Design the nut that clamps a racing propeller to its motor.

A 5 mm stub with a right-hand M5 x 0.8 thread stands 10.1 mm above the propeller's seat. The propeller's hub is 5 mm thick with a 5 mm bore, so 5.1 mm of stub is left for the nut. For transport without a propeller, the nut is run down to 2.6 mm above the seat, and must still go on freely.

Pilots change propellers in the field and often carry nothing but a hex key or a thin rod. The nut may strike the ground when the aircraft tips over, and it must not dig in. A landing can put 50 N sideways on the nut itself, 2.4 mm above its underside. The motor turns it at up to 34,000 rpm, so it has to be light and balanced. It gets wet. Each aircraft uses three of this hand, which makes 9,000 a year.

A round body balances by itself, so I turn the nut from aluminium 6061-T6 bar and anodise it. A hexagon would need a spanner that the pilot may not have. Instead a 2 mm hole runs right across, for a rod or a small hex key.

The rim is 9 mm wide and presses on the propeller over about 44 mm² round the 5 mm bore. Above it the body is 8.3 mm across and runs in a smooth curve to a tip of 2.3 mm radius, 12.1 mm up, which slides over the ground.

The thread is 8.3 mm deep. With a propeller on, the stub fills 5.1 mm of it, nearly six full turns after the stub's chamfer. In transport the stub reaches 7.5 mm in. The cross hole starts at 7.8 mm, so a rod still passes above the stub. The drilling goes on to 9.5 mm to give the tap room to run out.

The part in CadQuery (millimetres):

```python
"""Bullet nut. Its underside, which presses on the propeller, lies at z = 0 (not the propeller's seat); the tip points up."""

from math import asin, cos, radians, sin, tan
import cadquery as cq

STUB_D = 5
STUB_PITCH = 0.8
NUT_H = 12.1
NUT_D = 8.3
NUT_RIM_D = 9
NUT_RIM_T = 0.8
NUT_WAIST = 2.4
NUT_TIP_R = 2.3
NUT_THREAD, NUT_DRILLED, TOMMY_Z, TOMMY_D = 8.3, 9.5, 8.8, 2


def nut_ogive():
    """The point where the flank runs into the round tip."""
    across, up = NUT_D / 2 - NUT_TIP_R, NUT_H - NUT_TIP_R - NUT_WAIST
    flank = NUT_TIP_R + (across ** 2 + up ** 2) / (2 * across)
    slope = asin(up / (flank - NUT_TIP_R))
    return NUT_TIP_R * cos(slope), NUT_H - NUT_TIP_R + NUT_TIP_R * sin(slope)


tip = nut_ogive()
core = (STUB_D - STUB_PITCH) / 2
nut = (
    cq.Workplane("XZ")
    .polyline([
        (0, NUT_H), (0, NUT_DRILLED + core * tan(radians(20))), (core, NUT_DRILLED), (core, NUT_THREAD),
        (STUB_D / 2, NUT_THREAD), (STUB_D / 2, 0), (NUT_RIM_D / 2, 0),
        (NUT_RIM_D / 2, NUT_RIM_T), (NUT_D / 2, NUT_RIM_T + 0.35), (NUT_D / 2, NUT_WAIST),
    ])
    .tangentArcPoint(tip, relative=False)
    .tangentArcPoint((0, NUT_H), relative=False)
    .close()
    .revolve(360, (0, 0, 0), (0, 1, 0))
)
tommy_hole = cq.Workplane("YZ", origin=(0, 0, TOMMY_Z)).circle(TOMMY_D / 2).extrude(NUT_D, both=True)

result = nut.cut(tommy_hole)
```
